A gauge parks its spare stylus holders in a rack and fetches them by its own motion. This part stores one holder.

- Mounting: under a flat beam, 36 mm wide, with two M3 threads 18 mm apart. They lie 6 mm from the beam's centre line, toward the machine's middle.
- The parked holder's axis is 39 mm from that centre line. The holder comes in level from the machine's middle, under a probe 25 mm across.
- Holder: two 18 mm collars, each 2 mm thick, joined by a 12 mm neck 3.2 mm long.
- The probe then rises; a 5 N magnet must let go of the holder, which must settle in a repeatable place.
- Neighbours stand 10° or more away, round a centre 225 mm from the beam's centre line. The beam's post, 18 mm across, stands on that line, 7° from the nearest two.
- Oil mist; 1,200 a year.

The holder's neck suggests a fork. Its slot is 12.6 mm wide, with a flared mouth to catch a small aiming error. The fork's plate is 2.2 mm thick and enters the 3.2 mm gap between the collars. When the probe rises, the lower collar catches under the plate and the magnet parts. The holder drops, and its upper collar settles in a round recess, 18.5 mm across and 0.7 mm deep, with 0.25 mm clearance all round.

At 1,200 a year I mould it in ABS as a cup open below, 15 mm deep, whose side walls stiffen the fork. The front wall is cut away for the lower collar. Width falls from 34 mm at the back to 29 mm at the tip, which keeps it inside its 10° share and 2 mm clear of the post.

Two screws go up through the top from inside. A hollow ridge stands on top, just beyond the beam's edge and 1 mm short of the probe. Walls have 1.5° of draft.

The part in CadQuery (millimetres):

```python
"""Rack port."""

import math
import cadquery as cq

CLEAR = {2: 2.4, 3: 3.4, 4: 4.5, 5: 5.5, 6: 6.6}  # ISO 273 medium
SIDES = (1, -1)
RACK_R = 225
DRAFT = 1.5
PORT_HEIGHT = 15
PORT_WALL = 2.2
PORT_SCREW_Y = 9
PORT_RIDGE = (22.5, 6, 26, 6)
DOCK_R = 186
PORT_SLOT = 12.6
PORT_RECESS = (18.5, 0.7)
HOLDER_COLLAR = (18, 2)


def corners_of(points):
    """Each corner with the unit ways toward the one before and the one after."""
    flat = [cq.Vector(x, y) for x, y, r in points]
    return [
        (b, (a - b).normalized(), (c - b).normalized(), p[2])
        for a, b, c, p in zip(flat[-1:] + flat, flat, flat[1:] + flat[:1], points)
    ]


def outline(points, z):
    """A closed wire at height z through corners (x, y, radius)."""
    profile = cq.Workplane("XY", origin=(0, 0, z))
    for i, (b, u, v, r) in enumerate(corners_of(points)):
        half = u.getAngle(v) / 2
        start = b + u * (r / math.tan(half))
        profile = profile.lineTo(start.x, start.y) if i else profile.moveTo(start.x, start.y)
        if r:
            middle = b + (u + v).normalized() * (r / math.sin(half) - r)
            end = b + v * (r / math.tan(half))
            profile = profile.threePointArc((middle.x, middle.y), (end.x, end.y))
    return profile.close().val()


def inset(points, d):
    """The corners of an anticlockwise outline, moved in by d."""
    moved = []
    for b, u, v, r in corners_of(points):
        way = 1 if v.cross(u).z > 0 else -1
        p = b + (u + v).normalized() * (way * d / math.sin(u.getAngle(v) / 2))
        moved.append((p.x, p.y, max(r - way * d, 0.5) if r else 0))
    return moved


def oblong(x0, x1, y0, y1, r=0):
    return [(x0, y0, r), (x1, y0, r), (x1, y1, r), (x0, y1, r)]


def centred(w, h, r=0, at=(0, 0)):
    return oblong(at[0] - w / 2, at[0] + w / 2, at[1] - h / 2, at[1] + h / 2, r)


def both_sides(half):
    """An outline from its half at -y."""
    return half + [(x, -y, r) for x, y, r in half[::-1]]


def drafted(points, z0, z1, angle):
    """A prism of that outline at z0, which narrows by the angle toward z1."""
    end = inset(points, abs(z1 - z0) * math.tan(math.radians(angle)))
    return cq.Workplane(obj=cq.Solid.makeLoft([outline(points, z0), outline(end, z1)], True))


def boss(at, d, z0, z1, angle=2):
    """A round boss of diameter d at z0, which widens by the angle toward z1."""
    height = abs(z1 - z0)
    return cq.Workplane(
        obj=cq.Solid.makeCone(
            d / 2,
            d / 2 + height * math.tan(math.radians(angle)),
            height,
            cq.Vector(*at, z0),
            cq.Vector(0, 0, math.copysign(1, z1 - z0)),
        )
    )


PORT_SCREWS = [(6, s * PORT_SCREW_Y) for s in SIDES]
DOCK_X = RACK_R - DOCK_R
PORT_TIP = DOCK_X + HOLDER_COLLAR[0] / 2 + 2
PORT = both_sides([(-16, -17, 5), (PORT_TIP, -14.5, 3.8)])
PORT_FORK = both_sides([
    (DOCK_X - PORT_SLOT / 2, -PORT_SLOT / 2, 6.2),
    (PORT_TIP - 3, -PORT_SLOT / 2, 2),
    (PORT_TIP + 2, -PORT_SLOT / 2 - 2.5, 0),
])

(x, length, width, height), ceiling = PORT_RIDGE, PORT_HEIGHT - PORT_WALL

form = (
    drafted(PORT, 0, PORT_HEIGHT, DRAFT)
    .faces(">Z").edges().fillet(3)
    .union(drafted(centred(length, width - 2, 2, (x, 0)), ceiling + 1, PORT_HEIGHT + height, DRAFT))
    .cut(boss((DOCK_X, 0), PORT_RECESS[0], PORT_HEIGHT - PORT_RECESS[1], PORT_HEIGHT + 1, 3))
)

hollow = (
    drafted(inset(PORT, PORT_WALL), 0, ceiling, DRAFT)
    .faces(">Z").edges().fillet(3 - PORT_WALL)
)
for p in PORT_SCREWS:
    hollow = hollow.union(boss(p, CLEAR[3], PORT_HEIGHT, ceiling - 1, 1))
hollow = (
    hollow
    .union(drafted(centred(length - 4, width - 6, 0.9, (x, 0)), ceiling - 1, PORT_HEIGHT + height - 2, DRAFT))
    .union(drafted(oblong(PORT_TIP - 6, PORT_TIP + 4, -HOLDER_COLLAR[0] / 2 - 1.5, HOLDER_COLLAR[0] / 2 + 1.5), 0, ceiling, 3))
    .union(drafted(PORT_FORK, ceiling - 1, PORT_HEIGHT + 0.5, 1))
)

result = form.cut(hollow)
```
